- The face of a vacuum gripper: it seals against the tops of cardboard cartons, some of them creased or taped.
- It is fixed under a flat aluminium plate, 264 x 380 mm with R12 corners.
- The plate has 70 suction ports of 8 mm, in 7 rows of 10 at 35 mm pitch, centred on it. Each port shuts by itself if it draws free air.
- Load: 50 kg cartons, at least 450 x 300 mm, lifted and swung. Expect only some 30 kPa of vacuum on leaky board.
- Small cartons cover only some of the ports.
- 8 lifts a minute; it wears, and a fitter changes it on site.
- 150 a year, and spares.

Each port gets a cell of its own, so a small carton seals the cells it covers and the others shut. At 35 mm pitch I make the holes 27 mm, which leaves 8 mm webs between them. Larger holes would grip more, but the webs would fold over.

Seventy such holes make 40,000 mm². At 30 kPa they pull 1,200 N, against 490 N for a 50 kg carton, so 2.4 times its weight.

That is enough to lift it, but not to swing it at full tilt. Sideways only friction holds: the spare 710 N, at about 0.5 between foam and board, hold 355 N, so a 50 kg carton slips at 7 m/s². At its full reach of 2 m the robot can swing it at 12. Its program must therefore keep these cartons under 3.5 m/s² sideways, the pull of the curve included, which leaves a factor of 2 while the carton stays level. Speeding up a lift or braking a descent at 7 m/s², as the arm can at that reach, takes 350 N of the spare 710 N, and the carton then slips at 3.6 m/s² sideways. So the program must do neither during the swing.

The foam is closed-cell EPDM, because open cells would leak from one hole to the next. It is 25 thick, to settle over creases and tape.

Outside it is 260 x 376, 2 mm inside the plate all round, so the squeezed edge doesn't bulge past it and catch on the next carton. It is cut from sheet in one stroke, holes and outline together. The back is self-adhesive, so a worn pad is peeled off and a new one pressed on.

CAD program (CadQuery, mm):

```python
"""Foam pad."""

import cadquery as cq

PAD, PAD_R = (264, 380), 12
FOAM_T = 25
PORTS = [(35 * (i - 3), 35 * (j - 4.5)) for i in range(7) for j in range(10)]
FOAM_HOLE = 27

foam = (
    cq.Workplane("XY")
    .rect(PAD[0] - 4, PAD[1] - 4)
    .extrude(FOAM_T)
    .edges("|Z")
    .fillet(PAD_R - 2)
    .cut(cq.Workplane("XY").pushPoints(PORTS).circle(FOAM_HOLE / 2).extrude(FOAM_T))
)

result = foam
```
